A 2.4 GHz stub aerial has to stand upright on the front cross member of an indoor rover, without turning when it is screwed in or knocked. The cross member is a coated tube, 25 mm square, with a single M3 thread for this mount in its top wall. The aerial's axis is 18 mm along the tube from that thread, above the tube's centreline. It has an M5 stud 6 mm long, an 18 mm base and a mass of 12 g. A cover stands 21.5 mm behind the tube's centreline. The aerial gets changed now and then, so its thread must last. Five a year.

One screw alone would let the mount swivel, so I make it a channel that straddles the tube. Its sides reach 24 mm down, nearly the tube's full height, with 0.4 mm of play on each side for the coating. The tube itself then resists turning.

PA12 printed from powder suits five a year and needs no tooling. The 4 mm sides make it 33.8 mm wide, so it clears the cover by 4.6 mm.

The top is 12 mm thick to take a metal M5 insert, because a thread cut in nylon would wear as aerials are changed. The insert's hole is 6.4 mm wide and 9 deep, which leaves 3 mm of nylon above the tube. That width suits the usual heat-set M5 insert; a 6 mm hole would be 0.4 mm too narrow for its lead to enter squarely. If the insert's maker gives another size, the hole takes that.

The fixing screw's head is sunk to 4 mm above the tube, so a short screw reaches the wall's thread. The mount extends 12 mm past the aerial's axis and supports its whole base. The upper edges are rounded to 4 mm.

The model, in CadQuery:

```python
"""Aerial saddle. Its origin is on the aerial's axis, at the tube's top; y runs along the tube, and the fixing screw is at y = -18."""

import cadquery as cq

CLEAR = {2: 2.4, 3: 3.4, 4: 4.5, 5: 5.5}  # clearance holes, ISO 273 medium
WALL_THREAD = 3  # M3 in the walls of the tubes, one diameter deep
CROSS = 25
AERIAL_WALL = 4
SADDLE_PLAY, SADDLE_SEAT, SADDLE_SINK = 0.8, 4, 6.5
INSERT_HOLE = (6.4, 9)  # for an M5 heat-set insert
AERIAL_Y = 92  # along the tube from its middle, like the next two
AERIAL_SCREW_Y = 74
AERIAL_SADDLE = (66, 104)
AERIAL_BASE = 12
AERIAL_DROP = 24


def saddle(y0, y1, wall, high, drop, screw_y):
    """A channel that straddles the cross member, whose top lies at z = 0, with a sunk screw."""
    inside = (CROSS + SADDLE_PLAY) / 2
    outside = inside + wall
    return (
        cq.Workplane("XZ", origin=(0, y1, 0))
        .polyline([
            (-outside, -drop),
            (-inside, -drop),
            (-inside, 0),
            (inside, 0),
            (inside, -drop),
            (outside, -drop),
            (outside, high),
            (-outside, high),
        ])
        .close()
        .extrude(y1 - y0)
        .faces(">Z")
        .edges("|Y")
        .fillet(wall)
        .copyWorkplane(cq.Workplane("XY", origin=(0, 0, high)))
        .pushPoints([(0, screw_y)])
        .cboreHole(CLEAR[WALL_THREAD], SADDLE_SINK, high - SADDLE_SEAT)
    )


mount = saddle(*[y - AERIAL_Y for y in AERIAL_SADDLE], AERIAL_WALL, AERIAL_BASE, AERIAL_DROP, AERIAL_SCREW_Y - AERIAL_Y)

result = (
    mount.copyWorkplane(cq.Workplane("XY", origin=(0, 0, AERIAL_BASE)))
    .pushPoints([(0, 0)])
    .hole(*INSERT_HOLE)
)
```
